- Drives the belt of a robot's base joint from its motor, slowing it 1.5 times.
- Datum: the shoulder on the motor's shaft.
- Shaft: Ø14 and 11 mm long beyond the shoulder, with a round-ended key 5 mm wide and 9.5 mm long that stands 2 mm proud.
- Belt: 5GT profile, 9 mm wide, back 1.5 mm thick; peak pull 168 N.
- Driven pulley: 39 teeth, Ø61 over the teeth, its axis 55.3 mm away. Its teeth run from 1 to 11 mm beyond the shoulder. It has a flange on the side away from the motor.
- Assembly: the belt already hangs on the driven pulley. The motor comes up from below, up to 2 mm nearer than its working place, and this piece must enter the belt blind.
- Up to 6,000 rpm, reversing. Enclosed.
- Yearly need: 400.

A ratio of 1.5 to 39 teeth gives 26 teeth, 40.2 mm over the tips. The piece is turned from 7075 and the grooves are milled. This alloy is light for quick reversals and hard enough for the key: 168 N at 20.7 mm is 3.5 N m, or 500 N at the shaft's surface, about 56 MPa on the key's straight flank.

It has one flange only, 1 mm thick, on the motor's side. The other end is open and chamfered, so it slides up into the hanging belt. The driven pulley's flange guards the belt's other edge.

The flange is 44.6 mm across, 2.2 mm over the teeth, which covers the belt's back. With the motor 2 mm nearer, it still passes the driven teeth by 0.5 mm.

The toothed face is 10 mm long, so the whole pulley is 11 mm and ends level with the shaft. An M4 set screw, a quarter turn from the keyway, holds it in place.

The model, in CadQuery:

```python
"""J1 motor pulley."""

import math
import cadquery as cq

LEAD = 0.5  # lead-in chamfers
SHAFT, KEY, THREAD = 14, (5, 2), 4  # key: width, and height over the shaft
KEY_CLEAR = 0.2  # over a key in its hub
PITCH, OFFSET, GROOVE, DEPTH, FACE, RIM = 5, 0.57, 3, 2, 10, 2.2
PULLEY_FLANGE, GROOVE_FLARE = 1, 12
TEETH = 26

bore = SHAFT / 2 + 0.01
tip = TEETH * PITCH / (2 * math.pi) - OFFSET
groove_centre = tip - DEPTH + GROOVE / 2

# Its flange stands on z = 0.
body = (
    cq.Workplane("XY")
    .circle(tip + RIM)
    .extrude(PULLEY_FLANGE)
    .faces(">Z")
    .workplane()
    .circle(tip)
    .extrude(FACE)
    .faces(">Z")
    .edges()
    .chamfer(LEAD)
    .faces(">Z")
    .workplane()
    .hole(2 * bore)
    .edges("%CIRCLE")
    .edges(cq.selectors.RadiusNthSelector(0))
    .chamfer(0.3)
)

# Grooves over the belt's face, from the flange upward
flare = math.radians(GROOVE_FLARE)
root_x, root_y = -GROOVE / 2 * math.sin(flare), GROOVE / 2 * math.cos(flare)
mouth_x, mouth_y = root_x + 1.5 * math.cos(flare), root_y + 1.5 * math.sin(flare)
groove = (
    cq.Workplane("XY", origin=(0, 0, PULLEY_FLANGE))
    .moveTo(root_x, root_y)
    .threePointArc((-GROOVE / 2, 0), (root_x, -root_y))
    .lineTo(mouth_x, -mouth_y)
    .lineTo(mouth_x, mouth_y)
    .close()
    .extrude(FACE)
)
grooves = (
    cq.Workplane("XY")
    .polarArray(groove_centre, 0, 360, TEETH)
    .eachpoint(lambda loc: groove.val().moved(loc))
)

# A hub's keyway on +x
keyway = cq.Workplane("XY").box(
    SHAFT / 2 + KEY[1] + KEY_CLEAR, KEY[0], 60, centered=(False, True, True)
)

# Driven by a key, and kept on it by a set screw
set_screw = (
    cq.Workplane("XZ", origin=(0, 0, PULLEY_FLANGE + FACE / 2))
    .circle(THREAD / 2)
    .extrude(-(tip + 1))
)

result = body.cut(grooves).cut(keyway).cut(set_screw)
```
